- Pointed armour on the outside of a toy robot's right forearm, reaching up past the elbow.
- Datum: elbow axis on the forearm's seam. Outward is negative x; y back, z up.
- Forearm surface under it: x −15 at z −19, −14.2 at z −14, −12.3 at z −50.8, about 15 to each side in y. The forearm ends at z −9.6.
- The forearm has two sockets, 5.65 across, at y 0, z −16.5 and −33.5. Their floors are at x −8.8 and 1.5 thick, for 2.6 × 8 screws driven outward from inside.
- Above the forearm is the upper arm, with its face at x −12.8. The guard sweeps past it as the elbow bends 90°. The shoulder starts at z 17.
- It is the robot's outermost point on this side, so it lands first: 450 g from 850 mm, 3.75 J.
- 100,000 a year.

The guard overhangs a moving joint, so it can't be part of the forearm's shell: the upper arm has to pass behind it. It is a separate ABS moulding, held by screws from inside, so none show.

It takes the first knock, so its wall is 2 mm. The point stands free above the forearm and would flex, so two ribs run up the inside from z −45 to 8. Lower down they are shaped to the forearm and seat on it. Higher up they stiffen the point, and they stop at x −13.25, which leaves 0.45 mm to the upper arm as it turns. The rounded tip ends at about z 10, below the shoulder.

Two 5.5 mm bosses go to the bottom of the sockets and take the sideways load off the screws. Their blind pilot holes stop short of the outer face. Three round ribs across the outside are for looks. The whole part pulls along x.

The model, in FreeCAD:

```python
"""Forearm guard. The pointed guard; a piece of its own, as it overhangs the elbow."""

import math
import FreeCAD as App
import Part
from FreeCAD import Vector


def rect(u0, u1, v0, v1, r=0.0):
    return [(u0, v0, r), (u1, v0, r), (u1, v1, r), (u0, v1, r)]


def flipped(corners, hand=-1):
    """The outline on that side of u = 0."""
    return [(hand * c[0], *c[1:]) for c in corners]


def paired(corners):
    """A whole outline from its half at u >= 0."""
    return [*corners, *(c for c in flipped(corners)[::-1] if c[0])]


def centred(rows):
    """Rows (v, half width, w0, w1, ...) as (v, u0, u1, w0, w1, ...)."""
    return [(r[0], -r[1], *r[1:]) for r in rows]


WALL = 1.5
DRAFT = 1.0  # degrees, on skins
RIB_DRAFT = 0.6  # degrees, on ribs, bosses and bores
FIT = 0.1  # between mouldings that stand
FAR = 45.0  # takes a cut or a rib through any wall
SCREW_L = 8.0
PILOT_D = 2.1
BOSS_D = 5.5
FOREARM_TOP = -9.6
ARM_RIB_D = 3.2
RIGHT_FOREARM = centred([
    (-50.8, 14, -12.3, 15.2, 2.1),
    (-44, 13.8, -12.5, 14.8, 2.1),
    (-40, 14.8, -14.3, 16, 2.1),
    (-19, 15.3, -15, 16.2, 2.1),
    (-14, 14.5, -14.2, 15.3, 2.1),
    (FOREARM_TOP, 11.8, -11.3, 12.2, 2.3),
])
GUARD = centred([
    (-48, 16, -15, 0, 2.1),
    (-37, 17.2, -17.7, 0, 2.1),
    (-22, 17.6, -18.8, 0, 2.1),
    (-10, 17.5, -18.4, 0, 2.1),
    (2, 15.5, -17.1, 0, 2.1),
    (12, 11, -15.2, 0, 2.1),
])
GUARD_OUTLINE = paired([(10.5, -46.3, 2), (11.8, -30.5, 1), (20, -30), (20, -14.3), (11.5, -11.5, 9), (5.5, 5, 14), (0, 11.8, 2.5)])
GUARD_T, GUARD_RIBS = 2.0, (-22.6, -27.8, -33)
GUARD_SCREWS = [(0, -16.5), (0, -33.5)]
GUARD_BOSS_X = -8.8
GUARD_SPINE, GUARD_SPINE_X = rect(1.4, 2.6, -45, 8), -13.25  # two ribs seat it on the forearm and stiffen its tip


def spot(axis, u, v, w):
    """The point at (u, v) across that axis and w along it."""
    return Vector(w, u, v) if axis == "X" else Vector(u, v, w)


def lean(length, degrees=RIB_DRAFT):
    return abs(length) * math.tan(math.radians(degrees))


def unit(vector):
    return vector * (1 / vector.Length)


def running(lengths):
    """The running total of the lengths, from 0."""
    run = [0.0]
    for length in lengths:
        run.append(run[-1] + length)
    return run


def span(run, s):
    """The index of the last entry of run that is not past s."""
    return sum(1 for r in run if r <= s) - 1


def shrunk(corners, inset):
    """The outline moved inward, its arcs on the same centres."""
    points = [complex(*c[:2]) for c in corners]
    turn = math.copysign(1, sum((a.conjugate() * b).imag for a, b in zip(points, points[1:] + points[:1])))
    moved = []
    for a, b, c, corner in zip(points[-1:] + points[:-1], points, points[1:] + points[:1], corners):
        p, q = (b - a) / abs(b - a), (c - b) / abs(c - b)
        at = b + 1j * turn * (p + q) * inset / (1 + (p.conjugate() * q).real)
        r = corner[2] if len(corner) > 2 else 0
        moved.append((at.real, at.imag, r and max(r - inset * math.copysign(1, turn * (p.conjugate() * q).imag), 0.2)))
    return moved


def loop(corners, place):
    """The closed wire of an outline; place puts (u, v) in space."""
    points, bends, edges = [place(*c[:2]) for c in corners], [], []
    for a, b, c, corner in zip(points[-1:] + points[:-1], points, points[1:] + points[:1], corners):
        r = corner[2] if len(corner) > 2 else 0
        if not r:
            bends.append((b, b))
            continue
        p, q = unit(a - b), unit(c - b)
        half = math.acos(max(p.dot(q), -1)) / 2
        reach = r / math.tan(half)
        bends.append((b + p * reach, b + unit(p + q) * (r / math.sin(half) - r), b + q * reach))
    for bend, following in zip(bends, bends[1:] + bends[:1]):
        if len(bend) == 3:
            edges.append(Part.Arc(*bend).toShape())
        if (following[0] - bend[-1]).Length > 1e-5:
            edges.append(Part.LineSegment(bend[-1], following[0]).toShape())
    return Part.Wire(edges)


def prism(axis, corners, w0, w1, draft=DRAFT):
    """An outline extruded from w0 to w1, narrowing by the draft (a negative one widens)."""
    levels = [(w0, corners), (w1, shrunk(corners, lean(w1 - w0, draft)))]
    wires = [loop(outline, lambda u, v: spot(axis, u, v, w)) for w, outline in levels]
    return Part.makeLoft(wires, True, True)


def rib(axis, corners, tip, root):
    """A rib, or a cut that opens toward root: the outline is its size at the tip."""
    return prism(axis, corners, tip, root, -RIB_DRAFT)


def turned(axis, at, profile):
    """A profile (r, w) or (r, w, radius) revolved about the axis through at."""
    section = Part.Face(loop(profile, lambda r, w: spot(axis, at[0] + 0.8 * r, at[1] + 0.6 * r, w)))
    return section.revolve(spot(axis, *at, 0), spot(axis, 0, 0, 1), 360)


def rod(axis, at, d, w0, w1, draft=0.0, edge=0.0):
    """A pin, d across at w0 and growing by the draft toward w1; edge is a lead-in at w0."""
    tip = [(d / 2 - edge, w0), (d / 2, w0 + math.copysign(edge, w1 - w0))] if edge else [(d / 2, w0)]
    return turned(axis, at, [(0, w0), *tip, (d / 2 + lean(w1 - w0, draft), w1), (0, w1)])


def bore(axis, at, d, mouth, floor):
    """A cored hole, d across at its floor and drafted toward its mouth."""
    return rod(axis, at, d, floor, mouth, RIB_DRAFT)


def eased(rows, count):
    """Rows at even steps, on curves that pass through the given ones and never overshoot them."""
    steps = [math.hypot(b[0] - a[0], max(abs(q - p) for p, q in zip(a[1:4], b[1:4]))) for a, b in zip(rows, rows[1:])]
    rates = [[(q - p) / h for p, q in zip(a, b)] for a, b, h in zip(rows, rows[1:], steps)]
    slopes = [rates[0], *([2 * p * q / (p + q) if p * q > 0 else 0 for p, q in zip(a, b)] for a, b in zip(rates, rates[1:])), rates[-1]]
    run, out = running(steps), []
    for i in range(count):
        s = run[-1] * i / (count - 1)
        k = min(span(run, s), len(steps) - 1)
        t, h = (s - run[k]) / steps[k], steps[k]
        out.append([
            (1 + 2 * t) * (1 - t) ** 2 * a + t * (1 - t) ** 2 * h * p + t * t * (3 - 2 * t) * b + t * t * (t - 1) * h * q
            for a, b, p, q in zip(rows[k], rows[k + 1], slopes[k], slopes[k + 1])
        ])
    return out


def inside(rows, inset, shut):
    """Rows (v, u0, u1, height, n) of the half at x <= 0, a wall of inset further in; shut says if the ends have a wall."""
    rows = [(*r[:3], -r[3], *r[5:]) for r in rows]
    if not inset:
        return rows
    fine, sign = eased(rows, 240), math.copysign(1, inset)
    end = inset if shut else -abs(inset) / 3
    first, last = rows[0][0] + end, rows[-1][0] - end
    out = []
    for v in [first, *(r[0] for r in fine[::8] if first + 0.3 < r[0] < last - 0.3), last]:
        near = [(r, math.sqrt(max(inset ** 2 - (r[0] - v) ** 2, 0))) for r in fine if abs(r[0] - v) <= abs(inset) + 1e-6]
        sizes = [way * sign * min(way * sign * r[i] - reach for r, reach in near) for i, way in ((1, -1), (2, 1), (3, 1))]
        out.append((v, *sizes, *min(fine, key=lambda r: abs(r[0] - v))[4:]))
    return out


def station(rows, v):
    """Places a section: the end ones lean in, so that flat ends have draft too."""
    tilt = lean(1, DRAFT) * (rows[0][0] + rows[-1][0] - 2 * v) / (rows[-1][0] - rows[0][0])
    return lambda u, h: Vector(-h, u, v + tilt * h)


def spline(points, first, last):
    """The cubic spline through points at parameters 0, 1, 2, ... with these end tangents."""
    n = len(points) - 1
    start, end = points[0] + first * (1 / 3), points[-1] - last * (1 / 3)
    solved, y, g = [], start, 0.0
    for i in range(1, n):
        before, after = 3 if i == 1 else 2, 3 if i == n - 1 else 2
        pivot = (7 if i in (1, n - 1) else 8) - before * g
        y, g = (points[i] * 12 - y * before) * (1 / pivot), after / pivot
        solved.append((y, g))
    poles = [points[-1], end]
    for y, g in reversed(solved):
        poles.append(y - poles[-1] * g)
    poles += [start, points[0]]
    curve = Part.BSplineCurve()
    curve.buildFromPolesMultsKnots(poles[::-1], [4] + [1] * (n - 1) + [4], [float(i) for i in range(n + 1)], False, 3)
    return curve.toShape()


def hull(rows, inset=0.0, shut=True, count=16):
    """The half of a smooth body at x <= 0, lofted through rows (v, u0, u1, w0, w1, n); n is 2 for an
    ellipse and 4 for a full section. With an inset it is the room inside, which runs a little past the parting."""
    rows, wires, past = eased(inside(rows, inset, shut), count), [], max(inset, 0) / 3
    for k, (v, u0, u1, h, n) in enumerate(rows):
        a, b = rows[max(k - 1, 0)], rows[min(k + 1, count - 1)]
        steep = min(math.hypot(1, max(abs(b[1] - a[1]), abs(b[2] - a[2])) / max(b[0] - a[0], 0.01)), 4)
        place, half, slope = station(rows, v), (u1 - u0) / 2, lean(steep * (h + past), 1.5)
        fine = []
        for t in range(201):
            c = math.cos(t * math.pi / 200)
            rise = math.sin(t * math.pi / 200) ** (2 / n) if 0 < t < 200 else 0
            fine.append(place(u0 + half + (half - slope * rise) * math.copysign(abs(c) ** (2 / n), c), (h + past) * rise - past))
        run = running((q - p).Length for p, q in zip(fine, fine[1:]))
        points = [fine[0]]
        for step in range(1, 12):
            s = run[-1] * step / 12
            i = span(run, s)
            points.append(fine[i] + (fine[i + 1] - fine[i]) * ((s - run[i]) / (run[i + 1] - run[i])))
        points.append(fine[-1])
        ways = [unit(place(-slope, way * (h + past)) - place(0, 0)) * (run[-1] / 12) for way in (1, -1)]
        wires.append(Part.Wire([spline(points, *ways), Part.LineSegment(fine[-1], fine[0]).toShape()]))
    return Part.makeLoft(wires, True, False, False, 8)


def arm_ribs(heights, x, r):
    """Round ribs that run part of the way round a forearm."""
    d = ARM_RIB_D
    half_space = Part.makeBox(100, 400, 400, Vector(-x - 2 - 100, -200, -200))
    return [
        turned("Z", (-x, 0), [
            (0, z - d / 2 - 0.6),
            (r + d / 2, z - d / 2, d / 2.3),
            (r + d / 2, z + d / 2, d / 2.3),
            (0, z + d / 2 + 0.6),
        ]).common(half_space)
        for z in heights
    ]


guard = hull(GUARD)
guard = guard.fuse(arm_ribs(GUARD_RIBS, 4, 14.5)).removeSplitter()
guard = guard.common(prism("X", GUARD_OUTLINE, 1, -25))

# what is kept stays in the room as its ribs and bosses
forearm = hull(RIGHT_FOREARM, -FIT / 2)
spines = [rib("X", flipped(GUARD_SPINE, way), GUARD_SPINE_X, -FAR).cut(forearm) for way in (-1, 1)]
bosses = [rod("X", at, BOSS_D, GUARD_BOSS_X, -FAR, RIB_DRAFT, edge=0.3) for at in GUARD_SCREWS]
room = hull(GUARD, GUARD_T, False).cut(spines + bosses)
guard = guard.cut(room)

guard = guard.cut([bore("X", at, PILOT_D - 0.1, 0, GUARD_BOSS_X + WALL - SCREW_L - 0.8) for at in GUARD_SCREWS])

result = guard.removeSplitter()
Part.show(result)
```
